The lid of an outdoor charging socket opens downward through 182° and must shut by itself from any angle, and still be pressed when shut; with its seal and magnet it weighs about 30 g, centred 46 mm from the hinge, so it asks 0.014 N m when level. The spring sits round the 4 mm hinge pin, in a pocket of the lid 21 mm long and 7 mm across, whose upper wall takes one end up to 3.5 mm in front of the pin's axis. With the lid shut, the pocket is open toward the bezel, and a wall 1 mm thick closes its lower front quarter. The other end is held in a 1.2 mm hole in the fixed bezel, 2.7 mm above the pin's axis; the bezel's face lies 5 mm behind that axis, and it is 3.6 mm thick there, with a gasket behind it; expect rain, -25 to +40 °C and 3,000 springs a year.

A swing of 182° needs many turns in little room, so this is a torsion coil of 0.9 mm wire with 20 turns. Stainless 301 is a spring steel that stands rain.

The coil is 6.6 mm outside and 4.8 mm inside. It tightens as the lid opens, to about 4.7 mm, and still runs free on the pin. Its 0.95 mm pitch leaves gaps that take up the extra half turn.

The rate is 190,000 x 0.9⁴ / (64 x 5.7 x 20) = 17 N mm per radian. Fitted with 60° of wind, it presses the shut lid with 0.018 N m. The program draws it so wound, with 20 turns; it must be coiled with 19 5/6, its short leg 60° back, or it won't press the shut lid, which only the magnet then holds. With the lid level it gives 0.045 N m, about three times what the weight asks, and fully open 0.072 N m. The wire then sees 1.13 x 32 x 72 / (π x 0.9³), or about 1,140 MPa. Ten turns would double that, beyond the wire's strength of roughly 1,900 MPa.

The 8 mm leg reaches 3 mm into the bezel, and the 3.2 mm one pushes the lid.

As the lid opens, the wall round the pocket's lower front quarter swings in across the 8 mm leg. As drawn, the wall is unbroken and stops the lid at about 120°, some 60° short, and no other place for the leg avoids it: the pocket is open over only half a turn, and the lid swings through more. So the lid needs a notch before it is made, and its designer is asked for one right through that quarter of the wall, 2.5 mm wide from the pocket's end where this leg stands. With the coil in the middle of the pocket, the wire takes up the notch from 0.55 to 1.45 mm, which leaves 1 mm free on its inner side.

CAD program (build123d, mm):

```python
"""Cover spring. A torsion spring along z, its fixed leg toward -y. Drawn as wound in the shut lid; free, it has 1/6 turn less."""

from build123d import *

SPRING_WIRE, SPRING_R, SPRING_TURNS, SPRING_PITCH, SPRING_LEGS = 0.9, 2.85, 20, 0.95, (8, 3.2)
SPRING_L = SPRING_TURNS * SPRING_PITCH

with BuildPart() as spring:
    with BuildLine() as path:
        coil = Helix(SPRING_PITCH, SPRING_L, SPRING_R)
    with BuildSketch(Plane(coil @ 0, z_dir=coil % 0)):
        Circle(SPRING_WIRE / 2)
    sweep(path=path.line, is_frenet=True)
    for end, leg, k in zip(spring.faces().filter_by(GeomType.PLANE).sort_by(Axis.Z), SPRING_LEGS, (-1, 1)):
        extrude(end, amount=leg, dir=(0, k, 0))

result = spring.part
```
